Fixed axle for the idler pulley at the end of a disc conveyor.

- Datum: the belt's middle plane, with distances along the axle.
- Two side plates have their inner faces at −20 and +20 mm. An M6 screw through a slot in each holds the axle, and the slots let it move to tighten the belt.
- The pulley runs on two 12 × 28 × 8 mm ball bearings with outer faces at −10 and +10.
- From +10 to +20 a loose sleeve with a 12.2 mm bore keeps the bearing in place.
- Pulley, second bearing and sleeve are fitted from the + side.
- Worst radial load from both belt runs: 750 N, shared by the bearings.
- Clean, dry air; no upkeep wanted.
- Yearly need: 80.

The axle doesn't turn, so it needs two good seats, one shoulder and firm ends. It is turned from 304 bar and passivated, and needs no paint near clean discs.

Its length is 40 mm, the distance between the plates. From −20 to −10 it is 15 mm thick and forms the shoulder for the first bearing. The rest is 12.01 mm, a light press fit in both bearings. With only one shoulder, everything else goes on from the other end.

Each end has an M6 thread, 12 mm deep. The core hole runs on until it lies under the middle of a bearing, so that is the section to check. With 375 N at each bearing, 14 mm from the plate, the moment is 5.3 N m. A 12 mm shaft with a 5 mm hole then sees about 32 N/mm², far below what 304 bears.

The model, in CadQuery:

```python
"""Idler axle."""

import cadquery as cq

PRESS = 0.01  # interference of the bearing seats, k5
CHEEK_GAP = 40
IDLER_BEARING = (12, 28, 8)
PITCHES = {3: 0.5, 4: 0.7, 5: 0.8, 6: 1, 8: 1.25, 10: 1.5, 12: 1.75, 16: 2, 22: 1.5}


def tapped(body, face, size, depth):
    """Blind threads, with the core hole two pitches deeper."""
    core = round(size - PITCHES[size], 1)
    return body.faces(face).workplane().cboreHole(core, size, depth, depth + 2 * PITCHES[size])


def turned(*half_section):
    """Revolves a half section, given as (diameter, z), about the z axis."""
    points = [(d / 2, z) for d, z in half_section]
    return cq.Workplane("XZ").polyline(points).close().revolve(360, (0, 0), (0, 1))


d, half = IDLER_BEARING[0], CHEEK_GAP / 2
axle = turned((0, -half), (d + 3, -half), (d + 3, -10), (d + PRESS, -10), (d + PRESS, half - 0.5), (d - 1, half), (0, half))
axle = tapped(axle, "<Z", 6, 12)
axle = tapped(axle, ">Z", 6, 12)

result = axle
```
